A quarter-turn lock in a cabinet door needs a fixed body that guides the turning insert and limits its travel. Datum: the lock's axis and the door's outer face; depths run inward.

- The door is 1.5 mm thick. Its hole is 20.3 mm round with two flats 18.3 mm apart. An M20 x 1.5 nut, 5 mm thick, clamps from behind. A 1 mm sealing washer, 24 mm across, lies on the outer face.
- The insert has a 15.2 mm collar from 2.8 to 5.8 mm deep. Its shaft tapers from 12.1 mm there to 11.5 mm at 23.5 mm deep.
- A 12 x 1.5 mm O-ring under the collar must be squeezed to 1.2 mm.
- A cam on the shaft, 14 mm wide and 3 mm thick, starts 23.5 mm deep. Its back end is rounded and reaches 7.1 mm from the axis. The cam must stop when it points at the door's near edge and when it points down, 90° apart.
- The key may apply 3 N m.
- IP54, 2,000 a year.

Thread, flats, stepped bore and end stops in one small body would mean many machining steps. Zinc die casting gives them all at once; two slides form the M20 thread and its flats. The surface is chrome plated.

The flats are 18 mm apart and sit in the door's 18.3 mm flats, so key torque can't turn the body. A 24 mm head covers the sealing washer. Behind the thread the body is 17.8 mm, so the nut slips over it.

The wide bore ends in a seat 7 mm deep. The collar's underside is at 5.8 mm, which leaves the O-ring its 1.2 mm. The bores taper by 1° to release from the die. The narrow one follows the shaft's own taper, with about 0.1 mm all round.

The body ends 23.4 mm deep, just clear of the cam. A lug runs on to 26 mm beside the cam's path and stops its flanks at both ends of the quarter turn. At 3 N m the cam presses it with about 3,000 / 5.4 = 556 N.

The part in build123d (millimetres):

```python
"""Lock housing. z = 0 is the door's outer face and z runs outward, so depths are negative; the door's near edge lies toward -x, down is -y."""

from build123d import *

DEPTH = 200
SHEET = 1.5  # thickness of the cabinet's sheet
BODY_DEPTH = 178
LOCK_HEAD, LOCK_HEAD_H, LOCK_THREAD, LOCK_FLATS = 24, 4.5, 20, 18
LOCK_L = 23.4
LOCK_SEAT = -7
LOCK_THREAD_L = 18
LOCK_SEAL = 1
CAM_Z = BODY_DEPTH - SHEET - DEPTH
CAM_T = 3
CAM_W = 14
DRAFT = 0.5


def drafted(sketch, plane, amount, angle, mode=Mode.ADD):
    """Extrudes a sketch from its plane, with draft on the sides."""
    bodies = extrude(sketch, amount, dir=plane.z_dir, mode=Mode.PRIVATE).solids()
    if angle:
        bodies = [body.draft(body.faces() - body.faces().filter_by(plane), plane, angle if amount > 0 else -angle) for body in bodies]
    add(bodies, mode=mode)


def pad(size, start, end, at=((0, 0),), draft=0, plane=Plane.XY, mode=Mode.ADD):
    """Extrudes a circle (d) or a rectangle (w, h[, r]) at each place; draft narrows it toward its end."""
    with BuildSketch(plane.offset(start)) as outline:
        with Locations(*at):
            if not isinstance(size, tuple):
                Circle(size / 2)
            elif len(size) == 2:
                Rectangle(*size)
            else:
                RectangleRounded(*size)
    drafted(outline.sketch, plane.offset(start), end - start, draft, mode)


def pocket(*sizes, **more):
    pad(*sizes, **more, mode=Mode.SUBTRACT)


with BuildPart() as housing:
    pad(LOCK_THREAD, LOCK_SEAL, -LOCK_THREAD_L)  # M20 x 1.5
    pad((LOCK_FLATS, LOCK_HEAD), LOCK_SEAL, -LOCK_THREAD_L, mode=Mode.INTERSECT)
    pad(LOCK_FLATS - 0.2, -LOCK_THREAD_L, CAM_Z - 2.5, draft=DRAFT)
    with BuildSketch(Plane.XY.offset(CAM_Z - CAM_T), mode=Mode.PRIVATE) as swing:  # the cam's quarter turn; what is left stops it
        Circle(CAM_W / 2 + 0.3)
        Polygon((0, 0), (0, CAM_W / 2), (-CAM_W, CAM_W / 2), (-CAM_W, -CAM_W), (CAM_W / 2, -CAM_W), (CAM_W / 2, 0), align=None)
    drafted(swing.sketch, Plane.XY.offset(CAM_Z), CAM_T - CAM_Z - LOCK_L, 1, Mode.SUBTRACT)
    pad(LOCK_HEAD, LOCK_SEAL, LOCK_HEAD_H, draft=3)
    fillet(housing.edges().sort_by(Axis.Z)[-1], 2)
    pocket(15.9, LOCK_HEAD_H, LOCK_SEAT, draft=1)
    pocket(12.25, LOCK_SEAT, -LOCK_L, draft=1)

result = housing.part
```
